Two of these struts hold up the sensor head that overhangs the front of a site robot, one 35 mm to each side of the centre plane. Each stands on the level top of a 20 mm square cross tube and rises 330 mm while it leans 195 mm forward, both measured along its centre line; there it meets the lower end of a vertical 20 mm square tube that carries the head. The head weighs about 3 kg and may be knocked with 200 N from any side. The frame lives outdoors, and the yearly need is 80.

The strut joins two pieces of 20 mm square tube, so I use the same section in S235 with a 1.5 mm wall. It is sawn to 383 mm along its centre line, since √(330² + 195²) = 383, and it leans 30.6 degrees from the vertical.

The saw makes both joints. The lower end is cut at 30.6 degrees, so that its side walls stand flat on the cross tube. The cut face is 20/cos 30.6° = 23.2 mm long, so with the strut set centrally its front and rear walls overhang the 20 mm tube by 1.6 mm each. There the weld must fill the gap down to the tube's rounded edges, so that all four walls hold and no water gets in. The upper end is cut at 15.3 degrees, half the bend, so its face matches the vertical tube's if that is cut at the same angle, and the weld runs round equal outlines.

As a rough check, let one strut alone take 200 N sideways at its upper end. That is 77 Nm on 607 mm³, with the rounded corners taken off, or 127 MPa, just over half of yield. A thicker wall would only add weight high up.

CAD program (FreeCAD, mm):

```python
"""Brace, drawn lying along x: the middle of its lower end is at the origin, and +y is the side that faces up and to the rear."""

import math
import FreeCAD as App
import Part
from FreeCAD import Vector

TUBE, TUBE_WALL, TUBE_R = 20, 1.5, 2
CAGE_Z1 = 572
MAST_Z0 = CAGE_Z1 + TUBE
BRACE_X, KNEE_X, KNEE_Z = -335, -530, 922
BRACE_LEAN = math.degrees(math.atan2(BRACE_X - KNEE_X, KNEE_Z - MAST_Z0))


def rounded_bar(x0, length, size, radius):
    """A square bar along x with its long edges rounded."""
    bar = Part.makeBox(length, size, size, Vector(x0, -size / 2, -size / 2))
    return bar.makeFillet(radius, [e for e in bar.Edges if e.BoundBox.XLength > length / 2])


def square_tube(length, start=0, end=0, size=TUBE):
    """A tube along x with its ends mitred about z."""
    outer = rounded_bar(-size, length + 2 * size, size, TUBE_R)
    inner = rounded_bar(-size, length + 2 * size, size - 2 * TUBE_WALL, TUBE_R - TUBE_WALL)
    tube = outer.cut(inner)

    dx0 = size * math.tan(math.radians(start))
    dx1 = size * math.tan(math.radians(end))
    outline = Part.makePolygon([
        Vector(-dx0, -size, -size),
        Vector(length - dx1, -size, -size),
        Vector(length + dx1, size, -size),
        Vector(dx0, size, -size),
        Vector(-dx0, -size, -size),
    ])
    mitred = Part.Face(outline).extrude(Vector(0, 0, 2 * size))
    return tube.common(mitred)


BRACE_L = math.hypot(BRACE_X - KNEE_X, KNEE_Z - MAST_Z0)

result = square_tube(BRACE_L, -BRACE_LEAN, -BRACE_LEAN / 2)  # length, and the mitres at both ends
Part.show(result)
```
